Inside the box of a mortar-levelling robot, the deck's openings and the lifting crank must be shut off from the electrics by an upright enclosure, 200 a year. With the origin at the box's centre, x forward and y across, the openings and their edging lie within x −41 to 146 and y −181 to 173, a motor reaches y 250, and the crank's links swing out to x 162 at y ±103 to ±113. A battery tray stands at x −44, air inlets reach back to x 163 beyond y ±149, and a panel lies 126 mm above the deck on a 3 mm sponge that should be squeezed to 2 mm.

The wall is a closed loop that follows its neighbours. Its outer face runs from x −43.5 to 150 and from y −184 to 265.5. That clears the battery tray by 0.5 mm and goes round the motor.

A straight front at x 150 would hit the swinging links, and one far enough forward for them would hit the air inlets. So the front steps out to x 165.5 between y ±122 and slopes back by y ±146. The links pass its inner face by 2 mm.

The height is 126 − 2 = 124 mm, which squeezes the sponge as asked.

It carries no load, so 1.5 mm 5052 sheet will do. A laser-cut strip is rolled at its corners to a 12 mm inside radius and butt welded once at the rear. The weld is dressed flush outside, because its bead could fill the 0.5 mm beside the battery tray. It stands in a bead of adhesive sealant, which seals the foot without flanges or screws.

The part in CadQuery (millimetres):

```python
"""Well wall. It stands on the deck in a bead of adhesive sealant. The seam at the rear is butt welded, and dressed flush outside."""

import cadquery as cq

DECK_Z, DECK_T = 151, 8
DECK_TOP = DECK_Z + DECK_T
SQUEEZED = 2
WELL, WELL_T, WELL_R, WELL_BAY = (-43.5, 150, -184, 265.5), 1.5, 12, (165.5, 122, 146)  # the bay for the links: its x, and its half widths
PANEL_Z = 285
HEIGHT = PANEL_Z - SQUEEZED - DECK_TOP


def well_corners(sides, bay):
    """The corners of the well, with the bay for the links in front."""
    x0, x1, y0, y1 = sides
    return [(x0, y0), (x1, y0), (x1, -bay[2]), (bay[0], -bay[1]), (bay[0], bay[1]), (x1, bay[2]), (x1, y1), (x0, y1)]


def bends_outward(edge):
    """Whether an upright edge is where the wall turns out into the bay."""
    return abs(abs(edge.Center().y) - WELL_BAY[2]) < 0.1


# WELL_R is the inside radius of every bend
wall = (
    cq.Workplane("XY")
    .polyline(well_corners(WELL, WELL_BAY))
    .close()
    .extrude(HEIGHT)
    .edges("|Z")
    .filter(lambda e: not bends_outward(e))
    .fillet(WELL_R + WELL_T)
    .edges("|Z")
    .filter(bends_outward)
    .fillet(WELL_R)
    .faces("|Z")
    .shell(-WELL_T)
)

# the seam at the rear
seam = cq.Workplane("XY").center(WELL[0], 0).rect(4 * WELL_T, 0.2).extrude(HEIGHT)

result = wall.cut(seam)
```
